Leakage inside a hydraulic motor has to escape into whichever port is at low pressure, or into a drain. The plate behind the gear set handles this, and seals the rotor's rear side.

- In front: a Ø60 stator and a rotor that always covers the plate out to radius 10.7. A drive shaft's end, up to 12 across there and circling 2 off the axis, stands about 0.4 past the joint.
- Behind: a Ø60 cover with two Ø4.76 balls, loose in Ø6 pockets at radius 6, at 18° and 162°. Port oil of up to 225 bar presses a ball shut. A Ø3 drain hole lies at radius 5, at 270°.
- Two Ø7 oilways, at 18° and 162°, and three M8 screws, at 90°, 234° and 306°, pass at radius 21.5.
- The rear joint has an O-ring 54 × 1.5, relieved to the 306° screw.
- 3,000 a year; up to 8 thick.

A rotor slides on the front and balls close on the rear, so I want hard faces on a tough core: 20MnCr5, turned, drilled, case-hardened and ground flat to 6 mm. The ball seats are lapped.

Each seat is a 90° countersink, opening a Ø3 hole to Ø4. The ball touches it at 4.76 × sin 45° = Ø3.4, inside the cone and clear of both edges. At 225 bar it is pressed on with about 200 N.

The rotor would cover the three leakage holes for part of its orbit. A sump in the front face, Ø16 and 0.5 deep, joins them and keeps them open, and it also clears the drive shaft's end. At radius 8 it still leaves 2.7 of sealing face under the rotor.

The O-ring groove is 1.15 deep, with a 1.5 notch into the 306° hole.

The part in CadQuery (millimetres):

```python
"""Intermediate plate."""

from math import cos, radians, sin
import cadquery as cq

BODY_D = 60
EDGE = 0.3
PLATE_T = 6
GLAND_D, GLAND_W, GLAND_H = 57.2, 2, 1.15  # face groove, 23% squeeze
VENT_W = 1.5  # a notch drains the groove to the case, along one tie screw
LOBES = 5
LOBE_PITCH_R = 21.5
LOBE_ANGLES = [18 + 360 / LOBES * i for i in range(LOBES)]
TRANSFER_ANGLES = LOBE_ANGLES[0], LOBE_ANGLES[2]  # ports A and B
TIE_ANGLES = LOBE_ANGLES[1], LOBE_ANGLES[3], LOBE_ANGLES[4]
VENT_ANGLE = TIE_ANGLES[2]
TIE_HOLE_D = 8.2  # a close fit: the screws also locate the stator
TRANSFER_D, DISTRIBUTOR_BORE, SUMP_H = 7, 16, 0.5
DRAIN_Y = -5
LEAK_D = 3
BALL_R = 6
SEAT_D = 4
FROM_REAR = cq.Plane(origin=(0, 0, 0), xDir=(1, 0, 0), normal=(0, 0, -1))


def polar(r, angle):
    return r * cos(radians(angle)), r * sin(radians(angle))


def circle_of(r, angles):
    return [polar(r, a) for a in angles]


def gland():
    return (
        cq.Workplane("XY")
        .circle(GLAND_D / 2)
        .circle(GLAND_D / 2 - GLAND_W)
        .extrude(GLAND_H)
        .transformed(rotate=(0, 0, VENT_ANGLE))
        .moveTo(GLAND_D / 2 - GLAND_W, 0)
        .rect(3, VENT_W)
        .extrude(GLAND_H)
    )


def disc(thickness):
    """The disc with its tie and transfer holes, and an O-ring groove in the rear face, at z = 0."""
    return (
        cq.Workplane("XY")
        .circle(BODY_D / 2)
        .extrude(thickness)
        .edges("%CIRCLE")
        .chamfer(EDGE)
        .copyWorkplane(cq.Workplane("XY", origin=(0, 0, thickness)))
        .pushPoints(circle_of(LOBE_PITCH_R, TIE_ANGLES))
        .hole(TIE_HOLE_D)
        .pushPoints(circle_of(LOBE_PITCH_R, TRANSFER_ANGLES))
        .hole(TRANSFER_D)
        .cut(gland())
    )


# A sump keeps the three leakage holes open behind the rotor
plate = (
    disc(PLATE_T)
    .copyWorkplane(cq.Workplane("XY", origin=(0, 0, PLATE_T)))
    .circle(DISTRIBUTOR_BORE / 2)
    .cutBlind(-SUMP_H)
    .pushPoints([(0, DRAIN_Y)])
    .hole(LEAK_D)
)

# Seen from the rear, the angles run the other way
plate = (
    plate.copyWorkplane(cq.Workplane(FROM_REAR))
    .pushPoints(circle_of(BALL_R, [-a for a in TRANSFER_ANGLES]))
    .cskHole(LEAK_D, SEAT_D, 90)
)

result = plate
```
